Each of two blowers in a clean bench discharges down through a sheet-metal deck. The joint between blower and deck needs a seal, or air escapes before it reaches the filter.

- The blower's flange is 312 x 140 mm. The deck's opening, 250 x 104 mm, is centred under it.
- Rubber bushes carry the flange 4 mm above the deck. Each is 15 mm in diameter there; from the opening's centre they stand at (±142, ±40).
- The bushes damp the blower's hum, so the seal must not join flange and deck rigidly.
- Pressure inside: up to 250 Pa. The air stream must stay clear.
- Air at 10 to 40 °C, dry.
- 1,200 a year, two to a bench.

The bushes fix the gap at 4 mm, so the seal's thickness sets how hard it is squeezed. Foam 6 mm thick is pressed by a third, enough to follow an uneven deck. Being soft, it does not bridge the rubber bushes as a hard gasket would.

It fills the flange's whole 312 x 140 mm, with an opening of 250 x 104 mm to match the deck. That leaves 18 mm of foam along the long sides and 31 mm at the ends, where the bushes pass.

The bush holes are 15.5 mm, 0.25 mm clear all round, so the bushes pass through without dragging the foam. Between each hole and the air opening 9 mm of foam remains, and 6 mm outside it.

The piece is flat, and a simple die cuts outline, opening and holes in one stroke, which suits 1,200 a year.

The part in build123d (millimetres):

```python
"""Blower gasket."""

from build123d import *

DUCT_L, DUCT_W, FLANGE_L, FLANGE_W = 250, 104, 312, 140  # blower outlet
PAD = 6
MOUNT_X = 142
BUSH_D = 15
SIDES = (1, -1)  # right, left


def grid(place, x, y, z=0):
    return [place * Pos(i * x, j * y, z) for i in SIDES for j in SIDES]


FLANGE_HOLES = grid(Pos(), MOUNT_X, 40)


def holes(places, d, depth=4):
    with Locations(*places):
        Hole(d / 2, depth)


length = FLANGE_L
width = FLANGE_W
t = PAD
places = FLANGE_HOLES
d = BUSH_D + 0.5
opening = (DUCT_L, DUCT_W)
r = 4

with BuildPart() as flat:
    with BuildSketch():
        RectangleRounded(length, width, r) if r else Rectangle(length, width)
        if opening:
            Rectangle(*opening, mode=Mode.SUBTRACT)
    extrude(amount=t)
    if places:
        holes(places, d, 2 * t)

result = flat.part
```
